This is one side wall of the welded trough beam of a lifting gripper, five a year. Measured from the middle of the wall's lower edge, it meets a floor 804 mm long along that edge, a top plate 200 mm long at height 176, and the 30 mm spigot of a lifting stub at height 115 on the centre line; two 20 mm cylinder pins, with circlips 27 mm across, must also pass through it 45 mm either side of centre at height 79.25. The stub hangs 2 kN on it in the proof test, and sliding jaws bend it with up to 350 N m, through carriages whose centres come no further out than 363 mm.

A flat wall with welded edges and a few clearance holes suits laser-cut S355, 8 mm thick; nothing on it needs machining.

The depth follows the bending. The crown is 176 mm high over 200 mm, to carry the top plate and the stub. It slopes to 109 mm at the shoulders, where even the full moment gives only 350,000 / (8 × 109² / 6) = 22 MPa. Near the last carriage the moment runs out, so the ends drop to 64 mm.

The two pin holes are 32 mm, which passes the 20 mm pin and its 27 mm circlip from outside. The stub's hole is 30.4 mm, so the spigot enters freely and locates the stub for welding. About 26 mm of plate remains between that hole and each pin hole.

CAD program (CadQuery, mm):

```python
"""Rear plate."""

import cadquery as cq

PLATE_T, WEB_T = 10, 8  # soles, and the stock of base plate and uprights; side plates and gussets
BEAM_Z = 162  # its underside, over the lowered feet
BEAM_L = 804
CROWN_L = 200
CROWN_H = 176
SHOULDER_X, SHOULDER_END, SHOULDER_H, TIP_H = 260, 352, 109, 64
PIN_X, PIN_ACCESS_D = 45, 32  # the cylinders' pins go in through the side plates
FACING, LAND_H = 0.5, 2  # taken after welding: off the base plate's underside, and off both its edges for the rails
BASE_T = PLATE_T - FACING - LAND_H  # over the rails
STUB_Z = 277
SPIGOT_D = 30
SPIGOT_PLAY = 0.4
REST_T = 15
JAW_CYL_SIDE = 113.5
CYL_Z = BEAM_Z + BASE_T + REST_T + JAW_CYL_SIDE / 2


def side_plate_outline():
    right = [(BEAM_L / 2, 0), (BEAM_L / 2, TIP_H), (SHOULDER_END, SHOULDER_H), (SHOULDER_X, SHOULDER_H), (CROWN_L / 2, CROWN_H)]
    return right + [(-x, y) for x, y in reversed(right)]


SIDE_PLATE_HOLES = [(-PIN_X, CYL_Z - BEAM_Z, PIN_ACCESS_D), (PIN_X, CYL_Z - BEAM_Z, PIN_ACCESS_D), (0, STUB_Z - BEAM_Z, SPIGOT_D + SPIGOT_PLAY)]

plate = cq.Workplane("XY").polyline(side_plate_outline()).close()
for x, y, d in SIDE_PLATE_HOLES:
    plate = plate.moveTo(x, y).circle(d / 2)

result = plate.extrude(WEB_T)
```
